The first gear of a small planetary reducer sits on a toy motor's shaft. Heights are from the motor's mounting face.
- Shaft: 2.0 mm, with a flat 0.7 mm from the axis from 1.8 mm upward; it ends at 6.6 mm.
- The motor's nose is 6 mm across and 1.7 mm high.
- It drives three planets of 21 teeth, module 0.4, 20° pressure angle, whose centres lie 6.0 mm from the axis. They occupy 2.9 to 5.7 mm, measure 8.88 mm over the tips and 7.32 mm at the roots, and have a profile shift of -0.3.
- A disc turns above, from 5.9 mm.
- 8000 rpm unloaded, 4 mN m at stall, greased, in a closed case.
- It must not slip on the shaft.
- 120,000 a year.

With 21-tooth planets at 6.0 mm, module 0.4 leaves nine teeth for the pinion. So few teeth have weak roots, so the profile is shifted by +0.3, which thickens them and matches the planets' shift. Tips at 4.48 mm and roots at 2.92 mm across leave 0.1 mm to the planets at both.

The load is small: 4 / 1.8 = 2.2 N, shared by three planets. The press fit is the harder case. The bore is 1.94 mm on a 2.0 mm shaft, a stretch of 3% with a wall of only 0.49 mm under the teeth. Moulded PA6 is tough enough for that. A flat in the bore keys it to the shaft.

A plain collar, 4.6 mm across, runs from 1.9 to 2.6 mm. It takes the mould's gate below the mesh, so no scar lies on a tooth. The teeth end at 5.7 mm, 0.2 mm short of the disc.

CAD program (CadQuery, mm):

```python
"""Pinion."""

import math
import cadquery as cq

PITCH = 10
PRESSURE_ANGLE = 20
SUN_TEETH = 9
SUN_SHIFT = 0.3
FAST = dict(module=0.4, z1=5.7)
PINION_COLLAR = (4.6, 1.9, 2.6)  # across, from and to: it takes the gate, below the mesh
SHAFT_D = 2
SHAFT_FLAT = 0.7  # from the axis; it keys the pinion


def polar(radius, degrees):
    return radius * math.cos(math.radians(degrees)), radius * math.sin(math.radians(degrees))


def gear_outline(plane, teeth, module, tip, root, thickness):
    """Involute teeth between two radii, the first on +x; thickness at the pitch circle. Below the base circle the flanks are radial."""
    pitch, alpha = teeth * module / 2, math.radians(PRESSURE_ANGLE)
    base = pitch * math.cos(alpha)

    def half(radius):
        roll = math.acos(min(base / radius, 1))
        return math.degrees(thickness / (2 * pitch) + math.tan(alpha) - alpha - math.tan(roll) + roll)

    flank = (base, base + 0.4 * (tip - base), tip)
    outline = plane
    for k in range(teeth):
        at = k * 360 / teeth
        rise, fall = ([polar(r, at + way * half(r)) for r in flank] for way in (-1, 1))
        foot, heel = polar(root, at - half(base)), polar(root, at + half(base))
        outline = outline.lineTo(*foot) if k else outline.moveTo(*foot)
        outline = (
            outline.lineTo(*rise[0])
            .threePointArc(rise[1], rise[2])
            .lineTo(*fall[2])
            .threePointArc(fall[1], fall[0])
            .lineTo(*heel)
        )
    return outline.close()


across, z0, z1 = PINION_COLLAR
collar = cq.Workplane("XY").workplane(offset=z0).circle(across / 2).extrude(z1 - z0)

m = FAST["module"]
thickness = m * (math.pi / 2 + 2 * SUN_SHIFT * math.tan(math.radians(PRESSURE_ANGLE)) - 0.1)
sun = gear_outline(
    cq.Workplane("XY").workplane(offset=z1),
    SUN_TEETH,
    m,
    m * (SUN_TEETH / 2 + 1.1),
    m * (SUN_TEETH / 2 - 0.85),
    thickness,
).extrude(FAST["z1"] - z1)

bore_r, flat = SHAFT_D / 2 - 0.03, SHAFT_FLAT - 0.01
half_flat = math.sqrt(bore_r**2 - flat**2)
bore = (
    cq.Workplane("XY")
    .moveTo(flat, half_flat)
    .threePointArc((-bore_r, 0), (flat, -half_flat))
    .close()
    .extrude(PITCH)
)

result = collar.union(sun).cut(bore)
```
